This is the outer beam of a spraying drone's rear arm: it carries a motor at one end and sits in a folding hinge at the other. One part serves left and right.

Positions from the end in the hinge:
- Hinge seat: 30.1 mm bore, 0 to 48 mm. Two 4 mm rivets at 12 mm, 45° above and below the horizontal; seen from the hinge, they come from the right on one arm and from the left on the other.
- Motor axis at 281 mm. The motor's clamp, 30.1 mm bore, covers 251 to 304 mm and has a 4 mm locating pin from above at 293 mm.
- Motor leads leave upward at 262 mm, through a 10 mm grommet.
- A 6 mm spray hose leaves downward between 150 and 180 mm, and must not chafe.
- Inside, leads and hose need 26.5 mm.
- 100 N upward at the motor.
- Pesticide and washing; 2,000 a year.

The two clamps set the outside at 30 mm, and the leads want 26.5 mm inside. Drawn 7075-T6 tube of 30 x 1.2 mm meets both and needs only sawing, drilling and anodising.

At the hinge's mouth the load makes 100 N x 233 mm = 23 N m, or 31 MPa. The largest hole deserves its own check. It is 14 mm wide, for a grommet that guards the hose, and sits in the lower wall at 167 mm. The moment there is 11.4 N m, and the weakened section sees about 25 MPa. Even three times that at the hole's edge stays far below yield.

At 12 mm, four 4.1 mm holes stand 45° off the horizontal. Each arm uses the pair on its own side, which makes the tube common to left and right. The 10 mm lead hole and the 4 mm pin hole go through the upper wall only. The tube ends at 300 mm, 19 mm past the motor's axis, so the clamp grips on both sides of it. It weighs about 91 g.

The model, in OpenSCAD:

```openscad
// Rear arm tube.

$fn = 96;

REAR_REACH = 339;
TUBE_D = 30;
TUBE_BORE = 27.6;
TUBE_OVER = 19;  // past the rotor's axis
RIVET_HOLE = 4.1;
HOSE_EXIT = -114;  // from the rotor's axis
HOSE_HOLE = 14;  // for a grommet
SOCKET_X0 = 58;
LEAF_RIVET_X = 70;  // from the hinge's inner end, like REAR_REACH and SOCKET_X0
LEAF_RIVET_R = 17.4;  // from the tube's axis to under the rivets' heads
LEAF_RIVET_TILT = 45;
MOUNT_PIN_X = 12;
MOUNT_PIN_D = 4;
LEAD_X = -19;  // way of the motor's leads
LEAD_HOLE = 10;
BOTH = [1, -1];
eps = 0.01;

module make_tube(length) {
    rotate([90, 0, 90])
        difference() {
            cylinder(d = TUBE_D, h = length);
            translate([0, 0, -eps])
                cylinder(d = TUBE_BORE, h = length + 2 * eps);
        }
}

rotor = REAR_REACH - SOCKET_X0;

difference() {
    make_tube(rotor + TUBE_OVER);

    // leaf rivets, each through both walls
    for (way = BOTH)
        translate([LEAF_RIVET_X - SOCKET_X0, 0, 0])
            rotate([90 - way * LEAF_RIVET_TILT, 0, 0])
                cylinder(d = RIVET_HOLE, h = 2 * LEAF_RIVET_R, center = true);

    // motor's leads and mount pin, through the top wall
    for (hole = [[LEAD_HOLE, LEAD_X], [MOUNT_PIN_D, MOUNT_PIN_X]])
        translate([rotor + hole[1], 0, 0])
            cylinder(d = hole[0], h = TUBE_D);

    // hose exit, through the bottom wall
    translate([rotor + HOSE_EXIT, 0, -TUBE_D])
        cylinder(d = HOSE_HOLE, h = TUBE_D);
}
```
